Two plastic rollers steer the arm of a van's sliding door along its rail. Each turns on one of these parts.

Datum: the arm's lower face.

- Above it: a hole 8 mm wide for 10 mm, then 6 mm wide up to the arm's upper face at 15 mm.
- Below it: a roller 14.7 mm long with a 10.25 mm bore. Its far end has a pocket 13.8 mm across and 2.4 mm deep.
- The roller must turn freely, with 0.1 to 0.5 mm of end float. Nothing may stand out beyond its far end.
- Side load at 10.8 mm below the face: 150 N in steady running, about 0.9 kN on average during a slam.
- Ungreased, road salt, never dismantled.
- 100,000 a year, two per arm, set on a bench press.

The roller needs float, yet the pin has to be riveted tight. A shoulder separates the two: the 10 mm journal stops against the arm while the root is only 8 mm, so riveting clamps the pin and leaves the roller alone.

The journal is 12.65 mm long. The roller's bore between pocket floor and arm end is 12.3 mm, which leaves 0.35 mm of float. The head, 13 mm across and 1.8 mm thick, lies inside the pocket. With the roller up against the arm, 2.4 - 1.8 - 0.35 = 0.25 mm is left to the roller's end, and still 0.1 mm at the permitted 0.5 mm of float. A head 2 mm thick would leave only 0.05 mm, and at the most float it would stand out by 0.1 mm.

The root is knurled 0.08 mm over its hole, and the 6 mm tail is riveted to 8.3 mm. In a slam, 0.9 kN x 10.8 mm over the root's 50 mm³ is 193 MPa. Short peaks can be several times the average; I expect the pin to bend at about 2.6 kN, so a hard slam remains a risk.

It is cold-headed from 23MnB4 and zinc plated.

The part in CadQuery (millimetres):

```python
"""Guide pin."""

import cadquery as cq

ARM_T = 15
ROOT_D, ROOT_L, TAIL_D = 8, 10, 6
KNURL = 0.08  # by which knurls exceed their holes
RIVET_D, RIVET_H = 8.3, 1
GUIDE_L = 14.7
GUIDE_FLOAT = 0.35
JOURNAL_D, GUIDE_HEAD_D, GUIDE_HEAD_H = 10, 13, 1.8  # shouldered pin; the head stays inside the pocket at the most float
POCKET_H = 2.4
JOURNAL_L = GUIDE_L - POCKET_H + GUIDE_FLOAT


def root_profile():
    """From a pin's shoulder, which bears on the arm at z = 0, along its knurl."""
    crest = (ROOT_D + KNURL) / 2
    return [(crest, 0), (crest, ROOT_L - 1), (TAIL_D / 2, ROOT_L + 0.5)]


def guide_pin_profile():
    """From the head to the shoulder."""
    end = -JOURNAL_L - GUIDE_HEAD_H
    return [(0, end), (GUIDE_HEAD_D / 2, end), (GUIDE_HEAD_D / 2, -JOURNAL_L), (JOURNAL_D / 2, -JOURNAL_L), (JOURNAL_D / 2, 0)]


corners = guide_pin_profile()

top = ARM_T + RIVET_H

result = (
    cq.Workplane("XZ")
    .polyline([*corners, *root_profile(), (TAIL_D / 2, ARM_T), (RIVET_D / 2, ARM_T), (RIVET_D / 2, top), (0, top)])
    .close()
    .revolve(360, (0, 0, 0), (0, 1, 0))
    .faces("<Z").edges().fillet(0.6)
    .faces(">Z").edges().fillet(0.5)
)
```
